In the left leg of a walking robot, the knee drive is a cylinder 108 mm across, held at its outer end by a plate; this part holds its inner end, 62 mm further in, and 100 are needed a year. Measured from the hip centre (x outward, y back, z up), the drive's axis runs along x at y = 0, z = -408, and its housing may be held between x = -32 and -17; the thigh's web offers a flat face at x = -17, from y = -32 to -20 and z = -352 to -291, with M6 threads at z = -311, -323 and -335 and 6 mm dowel holes at z = -300 and -346, all at y = -26. The drive reacts up to 416 N m, shared by both holders, the foot adds 93 N m sideways, and the shank sweeps below and behind the knee at a radius of 61 mm, round the thigh's cover, whose inside has a radius of 57.5 mm there.

The housing has to slide in at assembly and then sit without play, so I make a split clamp: a 12 mm plate of milled 7075-T6 with a ring bored 108.04. The ring's wall is 3 mm, which keeps its radius at 57, 0.5 mm inside the thigh's cover and clear of the shank's sweep of 61.

A 3.2 mm slit runs up from the bore in front, and one M5 screw across it draws the ring tight. The slit is about 50 mm long, so the lip in front of it bends easily.

The sideways 93 N m becomes 93 / 0.062 = 1.5 kN at the ring. If the strut takes half of the drive's reaction, 208 N m, the two dowels, 46 mm apart, carry 4.5 kN each. The sideways 1.5 kN acts upright, 26 mm behind the dowels, so it adds 1.5 x 26 / 46 = 0.85 kN to that and 0.75 kN at right angles, which makes up to 5.4 kN. That is 190 MPa of shear in a hardened 6 mm pin. The dowels are pressed into the strut's full 12 mm, and the three M6 heads are sunk flush.

The model, in build123d:

```python
"""Left knee strut. Its ring is slit, and a screw draws it tight on the housing."""

import math
from collections import namedtuple
from build123d import *

THIGH = 408
X = Vector(1, 0, 0)
Y = Vector(0, 1, 0)
Z = Vector(0, 0, 1)
HERE = Location()
UP = (Align.CENTER, Align.CENTER, Align.MIN)
CUT = Mode.SUBTRACT
SLIP = 0.04  # play of a pilot or a running pin
Thread = namedtuple("Thread", "pitch head key clear sink")
THREADS = {1.6: Thread(0.35, 3, 1.5, 1.8, 3.5), 2: Thread(0.4, 3.8, 1.5, 2.4, 4.5), 2.5: Thread(0.45, 4.5, 2, 2.9, 5), 3: Thread(0.5, 5.5, 2.5, 3.4, 6), 4: Thread(0.7, 7, 3, 4.5, 7.5),
           5: Thread(0.8, 8.5, 4, 5.5, 9), 6: Thread(1, 10, 5, 6.6, 10.5), 2.9: Thread(1.1, 5.5, 2, 3.4, 6.5)}  # the last is the ST2.9 screw for plastics
Bolts = namedtuple("Bolts", "d length grip places")


def facing(origin, out):
    """A place whose z points along out, and whose y points up (or back, if out is upright)."""
    out = Vector(out)
    return Plane(origin, (Y if abs(out.Z) > 0.9 else Z).cross(out), out).location


def polar(radius, angle):
    return radius * math.cos(math.radians(angle)), radius * math.sin(math.radians(angle))


def bolts(d, length, grip, out, points):
    return Bolts(d, length, grip, [facing(point, out) for point in points])


def bolt_circle(d, length, grip, count, pcd, z, start):
    return Bolts(d, length, grip, [Pos(*polar(pcd / 2, start + k * 360 / count), z) for k in range(count)])


def outline(corners):
    """The face inside a belt round circles (u, v, radius), taken counter-clockwise; a negative radius rounds an inside corner."""
    spans = []
    for (u0, v0, r0), (u1, v1, r1) in zip(corners, corners[1:] + corners[:1]):
        normal = math.degrees(math.atan2(v1 - v0, u1 - u0) - math.acos((r0 - r1) / math.hypot(u1 - u0, v1 - v0)))
        spans.append((Vector(u0, v0) + polar(r0, normal), Vector(u1, v1) + polar(r1, normal), normal))
    edges = []
    for (u, v, r), (_, arrive, before), (leave, end, after) in zip(corners, spans[-1:] + spans[:-1], spans):
        sweep = (after - before) % 360 if r > 0 else -((before - after) % 360)
        if (leave - arrive).length > 1e-4:
            edges.append(Edge.make_three_point_arc(arrive, Vector(u, v) + polar(r, before + sweep / 2), leave))
        edges.append(Edge.make_line(leave, end))
    return Face(Wire(edges))


def prism(axis, start, end, corners, place=HERE):
    """The outline drawn across an axis (in y, z across x; x, z across y; x, y across z), from start to end along it."""
    plane = {"x": Plane.YZ.offset(min(start, end)), "y": Plane.XZ.offset(-max(start, end)), "z": Plane.XY.offset(min(start, end))}[axis]
    face = outline(corners) if len(corners) > 1 else Face(Wire.make_circle(corners[0][2])).moved(Pos(*corners[0][:2]))
    return Solid.extrude(plane * face, plane.z_dir * abs(end - start)).moved(place)


def slab(axis, start, end, corners, mode=Mode.ADD, place=HERE):
    add(prism(axis, start, end, corners, place), mode=mode)


def rounds(places, d, start, end, mode=CUT):
    """Holes, or bosses, along the z of each place."""
    with Locations(*[p * Pos(0, 0, min(start, end)) for p in places]):
        Cylinder(d / 2, abs(end - start), align=UP, mode=mode)


def clearance(screws, sink=8):
    """Through holes, counterbored as far as sink over the heads' seats."""
    thread = THREADS[screws.d]
    rounds(screws.places, thread.clear, 0, screws.grip)
    if sink:
        rounds(screws.places, thread.sink, screws.grip, screws.grip + sink)


def tapped(screws, depth=None):
    rounds(screws.places, screws.d, 0, -(depth or screws.length - screws.grip + 3.5 * THREADS[screws.d].pitch))


def tight(d):
    """The hole that grips a pin."""
    return d - (0.02 if d <= 6 else 0.03 if d <= 10 else 0.04)


def gripping(dowels):
    rounds(dowels.places, tight(dowels.d), 0, dowels.grip + 2 * dowels.d)


Motor = namedtuple("Motor", "od stack length gap_d gap bore rim slots poles torque peak rpm grams")  # peak: within the servo board's current
Bearing = namedtuple("Bearing", "bore od width grams")
Reducer = namedtuple("Reducer", "lobes length bore eccentric grams")  # cycloidal: the discs roll in a ring of one pin more than they have lobes, and turn back by a lobe a turn
Board = namedtuple("Board", "name amps d thickness hole scale poles track window window_d plug phases pitch wire slot")  # pitch, wire, slot: of the motor's leads
LARGE_BOARD = Board("Large servo board", 60, 84, 1.6, 12.5, 29.5, 28, (35, 43), 26, 12, 8, 37, 5.5, 3, 2.8)  # leads of 4 mm2
MINI_BOARD = Board("Mini servo board", 5, 41, 1.2, 6.5, 23.5, 14, (24.5, 29.5), 13, 7, 4.8, 16, 3.5, 1.6, 2.1)  # 0.75 mm2
FLANGE_SEAT = 2  # how far the output flange enters its bearing
CLAMP = 0.5  # gap under the bearing cap and the output flange, so that their screws press on rings of any width within tolerance
ENCODER_RING = 1.2
SCALE_CHIP, SCALE_GAP = 0.9, 0.4  # height of the chip that reads the output's ring, and the air over it
Wave = namedtuple("Wave", "od bore sheet height free newtons")  # height: as fitted
WAVE_26, WAVE_21 = Wave(25.6, 21.4, 0.3, 1.4, 3.18, 40), Wave(20.6, 17, 0.2, 1, 2.4, 20)
BEARING_6801 = Bearing(12, 21, 5, (4, 2))
BEARING_6803 = Bearing(17, 26, 5, (5, 3))


class Actuator:
    def __init__(self, name, od, length, motor, reducer, bearing, nose_bearing, board, tube, room, flange, seal, pilot, plate, mount, output, dowels, spigot, keys, cover):
        self.name, self.od, self.length, self.motor, self.reducer, self.ratio = name, od, length, motor, reducer, reducer.lobes
        self.sealed = board is not MINI_BOARD  # the two smallest sizes have no seal, and are packed with stiff grease
        self.bearing, self.nose_bearing, self.rotor_bearing = bearing, nose_bearing, BEARING_6803 if self.sealed else BEARING_6801
        self.board, self.room, self.flange, self.pilot, self.plate, self.spigot = board, room, flange, pilot, plate, spigot
        (self.lip_bore, self.seal_width), (self.tube, self.tube_bore), self.wave = seal, tube, WAVE_26 if self.sealed else WAVE_21
        self.core = name if self.sealed else "Mini"  # whose motor, gears, shaft and rear end it has
        self.body = od if self.sealed else motor.od + 6  # behind the output bearing
        self.lip, self.cap = (2, 3) if self.sealed else (1.5, 2.3)  # thickness of the bearing cap over the bearing, and beside it
        self.ring = od / 2 + (1.5 if self.sealed else 0.5)  # radius of the ring that a link holds it by
        self.top = plate + (1 if self.sealed else 0.5)
        self.gear_d = motor.od - 2
        # levels along the axis
        self.z_hub = -self.lip - FLANGE_SEAT - CLAMP
        self.z_gears = -self.lip - bearing.width
        self.z_web = self.z_gears - reducer.length / 4  # behind the web that backs the output bearing
        self.z_motor = self.z_gears - reducer.length
        self.z_nose = self.z_motor + 0.8 - nose_bearing.width  # behind the rotor's front bearing
        self.overhang = (motor.length - motor.stack) / 2
        self.z_stack = self.z_motor - 0.5 - self.overhang
        self.z_shield = self.z_motor - 1.5 - motor.length
        self.z_back = self.z_shield - (2 if self.sealed else 3)  # the housing ends here
        self.z_lip = self.z_shield - (1 if self.sealed else 3)  # the wave washer seats here
        self.z_tail = self.z_lip + self.wave.height  # behind the rotor's rear bearing
        self.z_board = self.z_lip - 5.2
        self.z_scale = self.z_board + SCALE_CHIP + SCALE_GAP
        self.z_end = self.z_scale + ENCODER_RING + 0.3  # of the rotor's shaft
        self.z_cover = self.z_board - board.thickness
        self.z_rim = self.z_cover - 1.2  # the rear cover seats here, on the end shield
        self.port = facing((0, -od / 2, self.z_board + 2.1), -Y)
        d, size, grip, count, pcd = mount
        self.mount = bolt_circle(d, size, grip, count, pcd, 0, 90 if count == 10 else 180 / count if count % 4 == 0 else 0)
        if count == 10:
            del self.mount.places[0]  # a size with ten screws leaves this one out, for a neighbour; the knee's has eight
        d, size, grip, count, pcd = output
        self.output = bolt_circle(d, size, grip, count, pcd, self.top, 180 / count if count % 4 == 0 else 0)
        d, size, count = dowels
        self.dowels = bolt_circle(d, size, d, count, pcd, self.top, 90)  # they carry the torque from the carrier through the flange into the link
        d, size, count = keys  # pins through the housing's wall, which carry the ring gear's torque
        self.keys = Bolts(d, size, size, [Rot(0, 0, k * 360 / count) * facing((reducer.bore / 2 + 0.7, 0, (self.z_web + self.z_motor) / 2), X) for k in range(count)])
        d, size = cover  # through rear cover and end shield
        self.cover = Bolts(d, size, round(self.z_back + length - d, 1), [facing((*polar((self.body + motor.od) / 4, 45 + 90 * k), self.z_back), -Z) for k in range(4)])
        self.lead_from = max(board.phases, motor.gap_d / 2 + 1.8)  # the motor's leads run straight from the winding to the board,
        self.lead_at = round(self.lead_from + (board.phases - self.lead_from) * 2 / (self.z_shield + 1 - self.z_board), 1)  # and pass the end shield here


LARGE = Actuator("Large", 108, 78, Motor(100, 20, 32, 75, 0.6, 62, 2.5, 24, 28, 3.2, 8.9, 3000, (630, 225)), Reducer(55, 17, 86, 28, (235, 680, 31)), Bearing(60, 90, 13, (173, 127)), BEARING_6803, LARGE_BOARD, (14, 12.5), room=3.2,
                 flange=70, seal=(78, 5), pilot=86, plate=8, mount=(5, 16, 3, 8, 99), output=(6, 30, 3, 8, 48), dowels=(5, 24, 4), spigot=24, keys=(5, 10, 4), cover=(2, 14))
SLIT = 3.2  # of a clamp
WEB_Y = -26
STRUT_OUT, STRUT_IN, STRUT_TOP, STRUT_RING = -29, -17, -286, 57  # the strut holds the knee drive's tail, so that the knee hangs between two cheeks
STRUT_BOLTS = bolts(6, 20, 6, -X, [(STRUT_IN, WEB_Y, z) for z in (-311, -323, -335)])
STRUT_DOWELS = bolts(6, 20, STRUT_IN - STRUT_OUT, -X, [(STRUT_IN, WEB_Y, z) for z in (-300, -346)])
STRUT_SLIT = -41
STRUT_CLAMP = bolts(5, 20, 8, -Y, [((STRUT_OUT + STRUT_IN) / 2, STRUT_SLIT + SLIT / 2, -356)])

front = STRUT_SLIT - 10.5
with BuildPart() as strut:
    slab("x", STRUT_OUT, STRUT_IN, [(0, -THIGH, STRUT_RING), (9, -339.5, -11), (WEB_Y + 2, STRUT_TOP - 16, 10), (front + 10, STRUT_TOP - 16, 10), (front - 10, -381, -10)])
    slab("x", STRUT_OUT, STRUT_IN, [(0, -THIGH, (LARGE.od + SLIP) / 2)], CUT)
    slab("x", STRUT_OUT, STRUT_IN, [(STRUT_SLIT, z, SLIT / 2) for z in (-325, -378)], CUT)
    clearance(STRUT_BOLTS)
    gripping(STRUT_DOWELS)
    clearance(STRUT_CLAMP)
    tapped(STRUT_CLAMP)

result = strut.part
```
